Twenty times in each song, this closure opens and shuts the air to a tiny whistle, so 300 a year have to seat cleanly for some 200,000 strokes. It travels on a 0.915 mm steel stem inside a 2.5 mm bore and closes on the flat shoulder where the bore narrows to 1.6 mm; the stem has 0.04 mm of play to each side, opens it by 1 mm, and a spring draws it shut with 0.2 N, rising to 0.4 when open. The air is at 950 Pa at most and must reach a windway of 0.4 mm² without being throttled, and 5 mm of the bore's length is free.

A small disc on the stem is enough, turned from free-cutting brass so that its face is square to its bore.

The diameter is a compromise. At 2.2 mm, with edges broken by 0.1, the flat face overlaps the 1.6 hole by 0.2 mm all round, five times the stem's play. The ring left open in the 2.5 bore is 0.785 × (2.5² − 2.2²) = 1.1 mm², nearly three times the windway, so the valve doesn't throttle the note.

The air adds only 950 Pa × 3.8 mm² = 0.004 N, so the spring alone decides how it closes.

The disc is 1.2 mm thick, to sit straight on the stem. Its bore is reamed to 0.9 mm and grips the 0.915 stem against the spring's 0.4 N.

The model, in build123d:

```python
"""Air valve."""

import math
from build123d import *

AIR_VALVE = [(2.2, 1.2)]


def total(steps):
    return sum(length for _, length in steps)


def edges_of(rows):
    ends = [row[-2:] for row in rows]
    return [Edge.make_three_point_arc(at, row[:2], row[2:]) if len(row) == 4 else Edge.make_line(at, row) for at, row in zip(ends, rows[1:])]


def patch(rows):
    """The face inside an outline, which a line closes if it is open."""
    rows = [tuple(row)[:2] if isinstance(row, Vector) else row for row in rows]
    face = Face(Wire(edges_of(rows if math.dist(rows[0], rows[-1][-2:]) < 1e-6 else [*rows, rows[0]])))
    return face if face.normal_at().Z > 0 else -face


def shaft_profile(steps, edge=0.1):
    """(radius, z) of a turned piece, with a lead-in at each end and shoulder."""
    points, z, radii = [], 0, [0, *(d / 2 for d, _ in steps), 0]
    for before, (d, length), after in zip(radii, steps, radii[2:]):
        r = d / 2
        points += [(r - edge, z), (r, z + edge)] if r - before > edge + 0.13 else [(r, z)]
        z += length
        points += [(r, z - edge), (r - edge, z)] if r - after > edge + 0.13 else [(r, z)]
    return points


def lathe_section(points):
    return Plane.XZ * patch([(0, points[0][1]), *dict.fromkeys(points), (0, points[-1][1])])


steps = AIR_VALVE
bore = 0.9

with BuildPart() as part:
    revolve(lathe_section(shaft_profile(steps)), Axis.Z)
    if bore:
        Cylinder(bore / 2, 2 * total(steps), mode=Mode.SUBTRACT)

result = part.part
```
